A ship's launching frame is luffed by two hydraulic rams. Each ram's base pin sits in a post, between two side plates; design that plate.

Datum: y = 0 at the frame's pivot, aft positive; z = 0 on top of the post's base plate, which runs from y = -860 to 320.

- Ram pin: 140 mm, at y -1,320, z 2,380. Its flange takes four M12 on a 185 mm circle.
- Back-stay pin: 90 mm, at y -1,660, z 1,770. Four M12 on 135 mm.
- The plates stand 252 mm apart. The ram's body, 380 mm across, begins 330 mm from its pin, and swings from 19° forward of vertical to 8° above horizontal aft.
- Per post, the ram pushes with 1,340 kN when steep and pulls with 1,020 kN when flat. The stay then pulls back with about 1,130 kN.
- Outdoors, in salt spray. Four a year, for two posts.

Both pins and the base lie in one plane, so the cheek is a flat profile, cut from 40 mm S355 plate. A flat plate can be turned over, and one drawing serves both posts.

The ram pin shares 1,340 kN between two cheeks: 670,000 / (140 × 40) = 120 MPa in bearing. The plate reaches 220 mm above the pin's centre, which leaves 150 mm of metal over the bore.

The ram pin stands well forward of the foot, so the column leans 24°. It is 530 mm wide across its own axis and spreads to 940 mm on the base, where the bending is taken out. Its aft edge slopes forward towards the top, because the ram's body comes down there when it lies flat.

A rounded shoulder on the forward edge carries the stay pin, close below the ram pin, so little of the post acts as a free cantilever. Large radii, mostly 120 to 300 mm, ease the corners. The flange threads go straight into the plate.

CAD program (CadQuery, mm):

```python
"""Starboard post cheek, drawn in (y, z). Heights here are from the ship's deck: the top of the base plate is at z = 1000."""

from math import cos, radians, sin, tan
import cadquery as cq


def polar(radius, angle):
    return radius * cos(radians(angle)), radius * sin(radians(angle))


def spaced(diameter, count, start=0):
    return [polar(diameter / 2, start + 360 * k / count) for k in range(count)]


CHEEK_T = 40
MAIN_PIN = 140
PIN_HEADS = {40: (76, 12, 8, spaced(58, 2)), 70: (110, 20, 10, spaced(90, 2)), 90: (170, 20, 12, spaced(135, 4, 45)), 140: (220, 20, 12, spaced(185, 4, 45))}  # flange, its height, its screws
STRUT_PIN = (-1660, 2770)
POST_PIN = (-1320, 3380)
POST_RAKE = 24
POST_D = 530
FOUNDATION_Z = 960
BASE_Z = FOUNDATION_Z + CHEEK_T
STRUT_PIN_D = 90


def outline(points):
    """A closed wire through (x, y) corners; a third number rounds that corner."""
    wire = cq.Wire.makePolygon([cq.Vector(*p[:2]) for p in points], close=True)
    for x, y, *radius in points:
        if radius:
            corner = min(wire.Vertices(), key=lambda v: (v.Center() - cq.Vector(x, y)).Length)
            wire = wire.fillet2D(radius[0], [corner])
    return wire


def plate(corners, thickness, *rounds):
    """A flat piece; each of rounds is a diameter and its centres."""
    profile = cq.Workplane("XY").add(outline(corners)).toPending()
    for diameter, points in rounds:
        profile = profile.pushPoints(points).circle(diameter / 2)
    return profile.extrude(thickness)


def feet(centres, pattern):
    return [(x + u, y + v) for x, y in centres for u, v in pattern]


def pin_seat(centre, d=MAIN_PIN):
    """The bore of a pin, and the threads for its flange."""
    _, _, thread, screws = PIN_HEADS[d]
    return (d, [centre]), (thread, feet([centre], screws))


def on_post(z, ahead=0):
    """The point at height z that lies so far aft of the post's middle line, measured square to it."""
    return POST_PIN[0] + (POST_PIN[1] - z) * tan(radians(POST_RAKE)) + ahead / cos(radians(POST_RAKE)), z


(y, z), (u, v), half = POST_PIN, STRUT_PIN, POST_D / 2

result = plate([(-820, BASE_Z), (120, BASE_Z), (*on_post(1600, half), 300), (*on_post(z - 400, half), 300), (*on_post(z + 220, 200), 205), (y - 220, z + 220, 205), (y - 230, v + 270, 120),
              (u - 190, v + 130, 160), (u - 170, v - 180, 150), (*on_post(v - 400, -half), 300), (*on_post(1600, -half), 300)], CHEEK_T, *pin_seat(POST_PIN), *pin_seat(STRUT_PIN, STRUT_PIN_D))
```
